- Right-hand half of the case of a leakage module, 36 mm wide, on a 35 mm rail. 500,000 a year.
- Datums: module's left face, rail centre line, rail face.
- Two load screws, 15 and 29.5 mm from the left and 32 below centre, are reached from the front. Fingers mustn't touch them. Wires up to 6.9 mm across enter from below and need a barrier between them.
- The right-hand wire clamp, 9.5 mm wide and 10.8 high, must not turn under 2 N m.
- Two buttons, 5.4 mm square, are laid in from the right, 6.8 mm from the left, 17.8 above and 12.8 below centre.
- A circuit board's right edge lies at 34 mm.
- A trip coil's steel frame ends 13.4 mm from the left and must be held down.
- A rail latch, 11 mm wide, slides at 27 mm.
- Four hollow rivets, 2.4 mm across, join it to the left-hand half, the base. They lie 9.2 mm in front of the rail face and 35.7 above centre, 7 in front and 21.5 below, and 58 in front, 19 above and 19 below.
- Two live leads enter through the base's hollow foot, which hangs below the case and ends 8 mm from the left. The cover must close the foot's open right side and the slot beside it in the base's underside.
- No arc burns here, and it runs cooler than the breaker poles. Indoors, -5 to 40 °C.

With no arc and less heat than in the poles, unfilled flame-retardant PA6 is enough, and it costs less than a glass-filled grade. The cover is injection moulded.

Its lower seam lies 15 mm from the left, through the near load screw's axis, so that well opens at the seam. The far well is 14.5 mm inside the cover and needs a slide; another forms the wire mouths, 7 x 7.1 mm. A third, from the back, forms the notch behind the rail latch, 4.4 mm wide.

A collar, 1.5 mm high, runs round the far 7 mm well and half of the near one, and keeps fingers further from the screws. Barriers 1.7 mm thick at the root reach up to 8.7 mm below the case, one of them between the wires.

Two tongues reach left to the buttons and close the slots through which these are laid in. A long rib ends 0.05 mm from the trip coil's frame and holds it down. The side wall is 1.2 mm thick, which leaves 0.8 mm beside the board.

The part in CadQuery (millimetres):

```python
"""Module cover. x = 36 is the module's left face, z = 56 the rail's centre line and y = 0 the rail face; the front is towards -y."""

import math

import cadquery as cq

PITCH, WIDTH = 18, 72
MID, HEIGHT, NOSE = 56, 80, 45  # nose: DIN 43880
TOP, BOTTOM = MID + HEIGHT / 2, MID - HEIGHT / 2
BACK, SHOULDER, NOSE_ROOT, FRONT = 5, -38, -42, -61.5
WALL = 1.4
FLOOR = 1.5
RIB = 1.2
DRAFT = 0.6
HALF = PITCH / 2
RAIL, RAIL_SLOT, RAIL_HOOK = 35.2, 1.3, 1.5  # seat for a top-hat rail EN 60715 TH35-7.5, between the fixed hook and the sprung latches
RAIL_LIFT = 2.2  # room under the rail: lifted against the latches, the case tilts off its hook
LEDGE = MID - RAIL / 2 - RAIL_LIFT
RIVET_D = 2.4
RIVET_HEAD = 3.6
RIVET_SINK = 1
BOSS_D = 5.2
NOSE_RIVETS = [(-58, MID + 19), (-58, MID - 19)]
MODULE_RIVETS = [(-9.2, MID + 35.7), (-7, 34.5)]
UPPER_SEAM, SEAM = 47.5, 51
FOOT_END = 44
FOOT_BACK = -13
FOOT_FLOOR = 2.6
BEAD_Y = -24
BARRIERS, BARRIER_Z = (56.1, 69.9), 7.3
TERMINAL_Z = 32
LOAD_X = (SEAM, 65.5)
WELL_D, COLLAR_D, COLLAR_H = 7, 10, 1.5  # the collars keep a finger off the screws
MOUTH_W, LOAD_MOUTH_W, MOUTH_Y = 8, 7, (-21, -13.9)
HEAD_STOP, POCKET_BACK = -35.9, (-12.55, -11.5)
TONGUE_Y = -21.75
TONGUE_W = 6
CAGE_T = 1.21
CAGE_X = 4.15
CAGE_LOW = 4.5
GUIDE_X = CAGE_X + CAGE_T / 2 + 0.15
BUTTON_X = 42.8
BUTTON = 5.4
TEST_Z = 73.8
RESET_Z = 43.2
BUTTON_WAY = BUTTON / 2 + 0.15
SEAM_STEP = TEST_Z + BUTTON_WAY
TRIP_PIVOT = (-40.5, 44)
SOLENOID_X = 44.4
SOLENOID_Z = 62.5
BOBBIN_Y = -33.7
BOBBIN_L = 14
BOBBIN_D = 10
FRAME_T = 1.21
FRAME_Y = (BOBBIN_Y - FRAME_T, BOBBIN_Y + BOBBIN_L + FRAME_T + 0.1)
BLADE_Y = -29
BLADE_W = 4
LEAD_WAY = (-27, -16.5)
BOARD, BOARD_AT = (32, 46, 1.6), (54, -4, 64)
LATCH_X = WIDTH - HALF
LATCH_HALF = 5.5
LATCH_SPRING_TOP = 19.4


def box(u0, u1, v0, v1):
    return [(u0, v0), (u1, v0), (u1, v1), (u0, v1)]


def inset(points, distance):
    """The polygon with each of its sides moved inward by the distance."""
    corners = [cq.Vector(u, v, 0) for u, v in points]
    count = len(corners)
    area = sum(corners[i - 1].x * corners[i].y - corners[i].x * corners[i - 1].y for i in range(count))
    inward = distance * math.copysign(1, area)
    normals = []  # of the side that ends in each corner
    for i in range(count):
        side = (corners[i] - corners[i - 1]).normalized()
        normals.append(cq.Vector(-side.y, side.x, 0))
    moved = []
    for i in range(count):
        n0, n1 = normals[i], normals[(i + 1) % count]
        corner = corners[i] + (n0 + n1) * (inward / (1 + n0.dot(n1)))
        moved.append((corner.x, corner.y))
    return moved


def pad(profiles, start, end, taper=DRAFT, true_at=None, plane="YZ"):
    """Extrudes polygons from start to end along the plane's normal, narrowing by the draft as it goes."""
    frame = cq.Plane.named(plane)
    neutral = start if true_at is None else true_at
    lean = math.tan(math.radians(taper)) * (1 if end > start else -1)
    solids = []
    for points in profiles:
        near, far = [
            [frame.toWorldCoords((u, v, w)) for u, v in inset(points, lean * (w - neutral))]
            for w in (start, end)
        ]
        sides = [[near[i - 1], near[i], far[i], far[i - 1]] for i in range(len(points))]
        faces = [cq.Face.makeFromWires(cq.Wire.makePolygon(loop, close=True)) for loop in [near, far, *sides]]
        solids.append(cq.Solid.makeSolid(cq.Shell.makeShell(faces)))
    return cq.Workplane("XY").newObject(solids)


def pins(d, centres, start, end, taper=DRAFT, true_at=None):
    """Round pads along x, with the same draft."""
    neutral = start if true_at is None else true_at
    way = 1 if end > start else -1
    lean = math.tan(math.radians(taper)) * way
    r0, r1 = [d / 2 - lean * (x - neutral) for x in (start, end)]
    return cq.Workplane("XY").newObject([
        cq.Solid.makeCone(r0, r1, abs(end - start), cq.Vector(start, y, z), cq.Vector(way, 0, 0))
        for y, z in centres
    ])


def mirrored(points):
    return [(y, 2 * MID - z) for y, z in reversed(points)]


def outline():
    """The side profile of the module."""
    seat, nose = RAIL / 2, MID + NOSE / 2
    upper = [(FRONT, nose), (NOSE_ROOT, nose), (SHOULDER, nose + 3.5), (SHOULDER, TOP), (-11, TOP), (-2, TOP - 2), (BACK, TOP - 2)]
    hook = [(BACK, MID + seat - RAIL_HOOK), (RAIL_SLOT, MID + seat - RAIL_HOOK), (RAIL_SLOT, MID + seat), (0, MID + seat)]
    ledge = [(0, LEDGE), (2.4, 36), (4.2, 35), (BACK, 33.8)]
    return upper + hook + ledge + mirrored(upper)


def room():
    """The hollow inside the walls"""
    nose = MID + NOSE / 2 - WALL
    upper = [(FRONT + WALL, nose), (NOSE_ROOT + 0.5, nose), (SHOULDER + WALL, nose + 4.3), (SHOULDER + WALL, TOP - 3),
             (-32.3, TOP - 3), (-32.3, TOP - FLOOR), (-11, TOP - FLOOR), (-3.2, TOP - 3.2)]
    rear = [(3.2, TOP - 3.4), (3.2, 75.1), (-WALL, 75.1), (-WALL, 37.4), (-3.2, 37.4)]
    return upper + rear + mirrored(upper)


def terminal_ribs(t):
    """The walls of a cage's pocket, and two pads that keep a loose screw down its well."""
    z = MID - TERMINAL_Z
    inner = z + CAGE_LOW + 0.2
    return [
        box(SHOULDER + 1, POCKET_BACK[1], inner, inner + t),
        box(*POCKET_BACK, BOTTOM + 1, inner + t),
        box(SHOULDER + 1, HEAD_STOP, z + 2.9, z + 5.2),
        box(SHOULDER + 1, HEAD_STOP, z - 5.2, z - 2.9),
    ]


def cage_guides():
    """Two rails that take the screwdriver's torque off a cage."""
    return [box(-32.5, -12.2, MID - (TERMINAL_Z + z + RIB), MID - (TERMINAL_Z + z)) for z in (-3.2, 3.8)]


def latch_pocket():
    return [(-1.8, LEDGE), (-1.8, BOTTOM), (0.1, BOTTOM), (0.1, LATCH_SPRING_TOP), (3.8, LATCH_SPRING_TOP), (3.8, 32),
            (BACK + 1, 32), (BACK + 1, 39), (0.1, 39), (0.1, LEDGE)]


def collar(x, z):
    """One half of the collar round a screw well."""
    r, round_r = COLLAR_D / 2, COLLAR_H - 0.1
    bend = round_r * math.sqrt(0.5)
    return (
        cq.Workplane("YZ", origin=(x, SHOULDER, z))
        .moveTo(0.6, 0)
        .lineTo(0.6, r)
        .lineTo(round_r - COLLAR_H, r)
        .threePointArc((round_r - COLLAR_H - bend, r - round_r + bend), (-COLLAR_H, r - round_r))
        .lineTo(-COLLAR_H, 0)
        .close()
        .revolve(180, (0, 0, 0), (1, 0, 0))
    )


def button_slots(y0, y1, play=0):
    """Slots in the base's front, which two tongues of the cover close up to the buttons."""
    return [box(y0, y1, z - BUTTON_WAY + play, z + BUTTON_WAY - play) for z in (TEST_Z, RESET_Z)]


floor = WIDTH - RIB
slots = [BOARD_AT[2] + s * BOARD[1] / 2 for s in (-1, 1)]

cover = (
    pad([outline()], UPPER_SEAM, WIDTH, true_at=SEAM)
    .union(pins(1.6, [(BEAD_Y, BOTTOM), (BEAD_Y, TOP)], UPPER_SEAM, WIDTH, true_at=SEAM))
    .cut(pad([room()], UPPER_SEAM, floor, true_at=SEAM))
)

# Ribs round the load terminals, behind the empty mouth, and along the board's edges
mouth_rib = [(-22.4, 91.3), (-10.6, 91.3), (-10.6, TOP - 0.8), (MOUTH_Y[1], TOP - 0.8),
             (MOUTH_Y[1], 92.5), (MOUTH_Y[0], 92.5), (MOUTH_Y[0], TOP - 0.8), (-22.4, TOP - 0.8)]
cover = (
    cover
    .union(pad([*terminal_ribs(2), box(-6, -2.8, 32.7, 36.3), box(-6.9, -1, slots[0] - 1.3, slots[0] + 1.2)], floor, SEAM))
    .union(pins(BOSS_D, [MODULE_RIVETS[1], NOSE_RIVETS[1]], floor, SEAM))
    .union(pad([mouth_rib, box(-6.9, -2.7, slots[1] - 1.2, slots[1] + 1.3), box(-9, -6, slots[1] + 0.1, 90.5)], floor, UPPER_SEAM))
    .union(pins(BOSS_D, [MODULE_RIVETS[0]], floor, UPPER_SEAM))
    .cut(pad([box(BOARD_AT[1] - BOARD[2] - 0.05, BOARD_AT[1] + 0.05, slots[0] - 0.05, slots[1] + 0.05)],
             BOARD_AT[0] - 8, BOARD_AT[0] + BOARD[0] / 2, true_at=BOARD_AT[0] + BOARD[0] / 2))
    .cut(pad([box(-70, 10, -5, SEAM_STEP)], UPPER_SEAM, SEAM, true_at=SEAM))
    .cut(pad([box(*MOUTH_Y, TOP - 2, TOP + 1)], UPPER_SEAM, UPPER_SEAM + MOUTH_W / 2))
)

# one long collar runs round both load wells
long_collar = (
    cq.Workplane("XY")
    .box(LOAD_X[1] - LOAD_X[0], COLLAR_H + 0.6, COLLAR_D, centered=(False, False, True))
    .edges("|X and <Y")
    .fillet(COLLAR_H - 0.1)
    .translate((LOAD_X[0], SHOULDER - COLLAR_H, MID - TERMINAL_Z))
)
wells = (
    cq.Workplane("XZ", origin=(0, HEAD_STOP + 0.2, 0))
    .pushPoints([(UPPER_SEAM, MID + TERMINAL_Z), *[(x, MID - TERMINAL_Z) for x in LOAD_X]])
    .circle(WELL_D / 2)
    .extrude(HEAD_STOP + 0.2 - (SHOULDER - COLLAR_H - 1))
)
cover = (
    cover
    .union(collar(UPPER_SEAM, MID + TERMINAL_Z))
    .union(collar(LOAD_X[1], MID - TERMINAL_Z))
    .union(long_collar)
    .cut(wells)
    .union(pad([box(SHOULDER + WALL - 0.1, SHOULDER + WALL + 1.1, 83.5, TOP - 2.5)], floor, UPPER_SEAM, true_at=UPPER_SEAM))  # the floor of the empty well
)

# The strip and the plate that close the way of the leads, and the barriers beside the load wires
barrier_end = [(-30.6, BARRIER_Z), (-27.8, BARRIER_Z + 1.4), (0, BARRIER_Z + 1.4), (0, 0), (-30.6, 0)]
load_mouths = [box(x - LOAD_MOUTH_W / 2, x + LOAD_MOUTH_W / 2, *MOUTH_Y) for x in LOAD_X]
cover = (
    cover
    .union(pad([box(-26.9, -13, BOTTOM - 0.2, BOTTOM + FLOOR)], SEAM + 0.5, FOOT_END - 1.3))
    .union(pad([box(FOOT_END - 1.3, FOOT_END, SHOULDER + WALL + 0.1, FOOT_BACK - WALL - 0.1)], BOTTOM, FOOT_FLOOR + 0.1, plane="XY"))
    .union(pad([box(x - 0.85, x + 0.85, SHOULDER + 0.3, FOOT_BACK) for x in BARRIERS], BOTTOM + 0.5, BARRIER_Z, plane="XY"))
    .cut(pad([barrier_end], SEAM, WIDTH, taper=0))
    .cut(pad(load_mouths, BOTTOM - 1, BOTTOM + 1.9, taper=0, plane="XY"))
    .union(pad(button_slots(FRONT, FRONT + WALL, 0.02), SEAM, BUTTON_X + BUTTON_WAY))
    .union(pad(cage_guides(), floor, LOAD_X[1] + GUIDE_X, taper=0))
    .cut(pad([box(*LEAD_WAY, 28, 31.2)], SEAM, LOAD_X[1] - TONGUE_W / 2, true_at=floor))
    .cut(pad([box(TONGUE_Y - 0.85, TONGUE_Y + 0.85, 28, 31.2)], SEAM, LOAD_X[1] + TONGUE_W / 2 + 0.03, true_at=floor))
    .cut(pad([latch_pocket()], SEAM, LATCH_X + LATCH_HALF + 0.2, true_at=LATCH_X))
    # The narrow notch in the back wall behind a rail latch.
    .cut(pad([box(LATCH_X - 2.2, LATCH_X + 2.2, 28.5, 32.5)], -BACK - 1, -3.6, taper=0, plane="XZ"))
)

# Ribs that hold down the trip unit
cover = (
    cover
    .union(pins(BOSS_D, [NOSE_RIVETS[0]], floor, SEAM))
    .union(pad([box(TRIP_PIVOT[0] - 0.5, TRIP_PIVOT[0] + 0.5, TRIP_PIVOT[1] - 3, TRIP_PIVOT[1] + 3),
                box(*FRAME_Y, SOLENOID_Z - 0.5, SOLENOID_Z + 0.5)], floor, SOLENOID_X + BOBBIN_D / 2 + 0.05, true_at=SEAM))
    .union(pad([box(-53.4, -52.4, RESET_Z - 2.6, RESET_Z + 3.2)], floor, BUTTON_X + BUTTON_WAY, true_at=BUTTON_X))
    .union(pad([box(-53.4, -49.5, RESET_Z + BUTTON_WAY, RESET_Z + BUTTON_WAY + 1)], floor, BUTTON_X - 1.5, true_at=BUTTON_X))
    .union(pad([box(-33.9, -32.9, TEST_Z - 3, TEST_Z + 2.5)], floor, BUTTON_X + 1.7, true_at=BUTTON_X))
    .union(pad([box(BLADE_Y - 2, BLADE_Y + 2, 88.7, 89.7)], floor, BUTTON_X + BLADE_W / 2 + 0.1, true_at=BUTTON_X))
)

rivets = MODULE_RIVETS + NOSE_RIVETS
rivet_heads = (
    cq.Workplane("YZ", origin=(WIDTH, 0, 0))
    .pushPoints(rivets)
    .circle((RIVET_HEAD + 0.6) / 2)
    .extrude(-RIVET_SINK)
)
cover = cover.cut(pins(RIVET_D + 0.1, rivets, WIDTH, WIDTH - 1.5 * PITCH, taper=-DRAFT)).cut(rivet_heads)

result = cover
```
